- Fills a port in a vacuum chamber's floor, carries the foot of a sensor's rod and brings the sensor's signal out.
- Datum: port axis on the floor's top face, z up, mm.
- Port: 26 hole through 15 of steel. Standard bolt 25.4 with M25 × 1.5, nut 5 thick from below. O-ring 28 × 2 under the head.
- Signal: a sealed coaxial jack M6, thread 4 long, on top at the axis; another M6 jack from below, whose 4.1 stem reaches up to the first one's pin.
- Rod foot: a block on top, held by one M4 screw at x −10, y −14, which enters 6.5 and is drilled through, so that a blind hole traps no air.
- Load: a light sensor on a 167 high rod.
- Leak-tight to 1e-5 mbar; 40 a year.

The leak path decides the head. The M4 hole for the rod's foot must be blind, and with its thread run-out and drill allowance it goes 8.8 mm deep. It lies 17 mm from the axis, partly over the O-ring's groove, which is 1.5 mm deep from below. A head 13 mm thick leaves 13 − 8.8 − 1.5 = 2.7 mm of solid steel between them.

The head is 42 mm across and covers the groove, whose outside is 33.3 mm. Below it the 25.4 mm shank runs 11 mm, then the M25 × 1.5 end with its relief. The thread starts just inside the floor's 15 mm, and a length of 22 below the head leaves 2 mm beyond the nut.

For the signal one 5 mm hole runs right through. It is the core size of M6, so both ends are simply tapped 6 mm deep, and the 4.1 mm stem passes with room to spare. The upper jack seals on the top face, so the hole holds room air.

I turn it from 304, groove included; the M4 hole is drilled and tapped afterwards.

CAD program (CadQuery, mm):

```python
"""Rod feedthrough."""

import cadquery as cq

PITCH = {1.6: 0.35, 2.5: 0.45, 3: 0.5, 4: 0.7, 5: 0.8, 6: 1, 8: 1.25, 10: 1.5}
RELIEF = {0.5: 1.3, 0.7: 1.3, 0.75: 1.3, 1: 2, 1.5: 3.15}  # pitch: width of the groove in which a thread ends
GROOVE = {1.5: (2, 1.15), 2: (2.65, 1.5)}  # O-ring cord: width and depth of its face groove
BASE_T = 15
PORT_BOLT = 25.4
PORT_SEAL = 28
PORT_THREAD, PORT_PITCH, PORT_SHANK, PORT_STEM = 25, 1.5, BASE_T - 4, BASE_T + 7
ROD_PORT_HEAD = (42, 13)
ROD_FOOT_AT = (-1.5, -14)
ROD_FOOT_SCREW_X = -8.5
JACK_THREAD = 4


def spigot(size, pitch, shoulder, tip):
    """A threaded end, with a relief at its shoulder and a chamfer at its tip."""
    r, lead = size / 2, round(0.7 * pitch + 0.01, 1)
    neck = shoulder - RELIEF[pitch]
    return (
        cq.Workplane("XZ")
        .polyline([
            (0, shoulder), (r - lead, shoulder), (r - lead, neck), (r, neck),
            (r, tip + lead), (r - lead, tip), (0, tip),
        ])
        .close()
        .revolve(360, (0, 0), (0, 1))
    )


def tap(body, points, z, size, engaged):
    """Blind holes for screws that enter so far: the thread runs 1.5 pitches further, the core hole as much again."""
    pitch = PITCH[size]
    places = cq.Workplane("XY", origin=(0, 0, z)).pushPoints(points)
    thread = places.circle(size / 2).extrude(-round(engaged + 1.5 * pitch + 0.04, 1))
    core = places.circle((size - pitch) / 2).extrude(-round(engaged + 3 * pitch + 0.2, 1))
    return body.cut(thread).cut(core)


head, top = ROD_PORT_HEAD
body = cq.Workplane("XY").circle(head / 2).extrude(top).faces(">Z").edges().chamfer(0.5)

body = body.union(cq.Workplane("XY").circle(PORT_BOLT / 2).extrude(-PORT_SHANK))
body = body.union(spigot(PORT_THREAD, PORT_PITCH, -PORT_SHANK, -PORT_STEM))

width, depth = GROOVE[2]
seal_groove = cq.Workplane("XY").circle(PORT_SEAL / 2 + width).circle(PORT_SEAL / 2).extrude(depth)
body = body.cut(seal_groove)

body = (
    body.faces(">Z").workplane(origin=(0, 0, top)).hole(6 - PITCH[6])
    .faces(">Z").workplane(origin=(0, 0, top)).hole(6, JACK_THREAD + 2)
    .faces("<Z").workplane(origin=(0, 0, -PORT_STEM)).hole(6, JACK_THREAD + 2)
)
body = tap(body, [(ROD_FOOT_AT[0] + ROD_FOOT_SCREW_X, ROD_FOOT_AT[1])], top, 4, 6.5)

result = body
```
